- Upper half of a small quadcopter's body; closes it and carries the battery.
- Datum: middle of the rotors, x rearward, z = 0 at the seam with the lower half.
- Lower half: half width 12 mm at x = -196, 18 at -130, 44 from -25 to 28, 20 at 82. Screws come up through it at x = -152, -72 and 76. It has a round seat at -72, 5.9 mm wide and 1 mm deep, and lengthwise slots at the other two.
- Four 5 mm square tubes leave at the seam, at 45°. An 11 mm camera sits in the nose, on z = 0.
- Battery: 74 x 35 x 21 mm, 100 g, centred at x = 5. An 18 mm strap at x = 12 holds it and a 12 g memory stick. Leads go inside behind it.
- Propellers turn above z = 14, beyond the body.
- The whole aircraft must stay under 450 g. 10 a year.

Every gram here has to be lifted, so the cover is a shell of 1.4 mm. I print it in PA12 powder: ten a year, flat facets, bosses and a tray in one piece, and no mould.

The battery sits in a pocket 74.8 x 35.8 mm and 4 mm deep, with its floor at z = 19. The pocket's rim stops it sliding, and the strap only has to hold it down. The strap passes through two slots beside the battery and under the tray, so it pulls on the tray's floor. A 20 x 8 mm slot behind the battery lets the leads in.

Three 5.5 mm pillars reach 1 mm below the seam. The one at x = -72 fits the round seat and sets the cover; the other two have play along their slots, so a printed length that is slightly off doesn't matter. Each has a 1.7 mm hole for a tapping screw.

Notches at the seam clear the tubes and the camera.

The part in FreeCAD (millimetres):

```python
"""Drone cover."""

import FreeCAD as App
import Part
from FreeCAD import Vector

PILOT_22 = 1.7
ROTOR_ARMS = (225, 135, 45, 315)
SHELL = 1.4
PLINTH_TOP, TRAY_Z = 23, 19
HULL_ROWS = [(-196, 12, -9, 10, 8, 8, 4), (-189, 17, -12, 13, 11, 11, 5), (-130, 18, -12, 13, 11, 11, 5), (-106, 23, -14, 15, 13, 13, 5), (-58, 36, -24, 15, 20, 22, 3),
             (-49, 39, -26, PLINTH_TOP, 21, 25, 2), (-25, 44, -27, PLINTH_TOP, 23, 28, 2), (28, 44, -27, PLINTH_TOP, 23, 28, 2), (58, 33, -22, PLINTH_TOP, 22, 22, 2), (82, 20, -13, 18, 17, 14, 2)]
FLANK, TAIL_RAKE = 3.5, 20  # the flanks are upright so far above and below the seam
PLINTH_X = 5
FLIGHT_PACK = (74, 35, 21)
STRAP_X = 12
STRAP_W = 18
HULL_SCREWS = (-152, -72, 76)
SPIGOT_D = 5.5
NOSE_D = 11
TUBE_W = 5
GLUE_GAP = 0.2


def block(x, y, z):
    """A box between three pairs of limits."""
    return Part.makeBox(abs(x[1] - x[0]), abs(y[1] - y[0]), abs(z[1] - z[0]), Vector(min(x), min(y), min(z)))


def rod(d, start, end):
    """A cylinder from one point to another."""
    way = Vector(*end) - Vector(*start)
    return Part.makeCylinder(d / 2, way.Length, Vector(*start), way)


def rounded_block(x, y, z, r):
    """A box with its upright edges rounded."""
    box = block(x, y, z)
    return box.makeFillet(r, [e for e in box.Edges if e.BoundBox.ZLength > 1])


def fuselage(wall=0.0):
    """The body's outer shape, or with a wall the room inside it: eight facets from each row to the next, a blunt nose and a raked tail."""
    sections = []
    for k, (x, half, bottom, top, roof, keel, r) in enumerate(HULL_ROWS):
        first, last = k == 0, k == len(HULL_ROWS) - 1
        side = [(keel, bottom), (half, -FLANK), (half, FLANK), (roof, top)]
        corners = [Vector(0, y, z) for y, z in side + [(-y, z) for y, z in side[::-1]]]
        place = App.Placement(Vector(x + wall * (first - last), 0, 0), App.Rotation(Vector(0, 1, 0), TAIL_RAKE * last))
        arcs = []
        for i, corner in enumerate(corners):
            # outward normals of the two sides that meet here
            n1 = (corner - corners[i - 1]).cross(Vector(1, 0, 0)).normalize()
            n2 = (corners[(i + 1) % len(corners)] - corner).cross(Vector(1, 0, 0)).normalize()
            centre = corner - (n1 + n2) * (r / (1 + n1.dot(n2)))
            middle = (n1 + n2).normalize()
            # the wall moves the sides inwards and leaves the arc centres in place
            arcs.append([place.multVec(centre + n * (r - wall)) for n in (n1, middle, n2)])
        edges = []
        for i, arc in enumerate(arcs):
            edges.append(Part.Arc(*arc).toShape())
            edges.append(Part.LineSegment(arc[2], arcs[(i + 1) % len(arcs)][0]).toShape())
        sections.append(Part.Wire(edges))
    return Part.makeLoft(sections, True, True)


def shell_openings():
    openings = []
    for angle in ROTOR_ARMS:
        tube = block((35, 75), (-TUBE_W / 2 - 0.3, TUBE_W / 2 + 0.3), (-TUBE_W / 2 - 0.3, TUBE_W / 2 + 0.3))
        openings.append(tube.rotated(Vector(0, 0, 0), Vector(0, 0, 1), angle))
    openings.append(rod(NOSE_D + GLUE_GAP, (HULL_ROWS[0][0] - 1, 0, 0), (HULL_ROWS[0][0] + 3, 0, 0)))
    return openings


length, width, _ = FLIGHT_PACK

# the tray that holds the pack
tray = rounded_block((PLINTH_X - length / 2 - 2, PLINTH_X + length / 2 + 2), (-width / 2 - 3.5, width / 2 + 3.5),
                     (TRAY_Z - SHELL, TRAY_Z - SHELL + PLINTH_TOP), 3)
spigots = [rod(SPIGOT_D, (x, 0, -1), (x, 0, PLINTH_TOP)) for x in HULL_SCREWS]
bosses = tray.multiFuse(spigots).common(fuselage(SHELL / 2))

cover = fuselage().cut(fuselage(SHELL))
cover = cover.common(block((-250, 150), (-100, 100), (0, 50)))
cover = cover.fuse(bosses).removeSplitter()

cover = cover.cut(rounded_block((PLINTH_X - length / 2 - 0.4, PLINTH_X + length / 2 + 0.4), (-width / 2 - 0.4, width / 2 + 0.4),
                                (TRAY_Z, TRAY_Z + 10), 2))
for opening in shell_openings():
    cover = cover.cut(opening)
for x in HULL_SCREWS:
    cover = cover.cut(rod(PILOT_22, (x, 0, -1), (x, 0, 7)))
for side in (-1, 1):  # slots for the strap
    cover = cover.cut(block((STRAP_X - STRAP_W / 2 - 0.5, STRAP_X + STRAP_W / 2 + 0.5), (side * (width / 2 - 0.5), side * (width / 2 + 2)), (10, 30)))

# way for the leads
x = PLINTH_X + length / 2 + 8
slot = Part.Wire([
    Part.Arc(Vector(x + 4, 6, 10), Vector(x, 10, 10), Vector(x - 4, 6, 10)).toShape(),
    Part.LineSegment(Vector(x - 4, 6, 10), Vector(x - 4, -6, 10)).toShape(),
    Part.Arc(Vector(x - 4, -6, 10), Vector(x, -10, 10), Vector(x + 4, -6, 10)).toShape(),
    Part.LineSegment(Vector(x + 4, -6, 10), Vector(x + 4, 6, 10)).toShape(),
])
cover = cover.cut(Part.Face(slot).extrude(Vector(0, 0, 20)))

result = cover.removeSplitter()
Part.show(result)
```
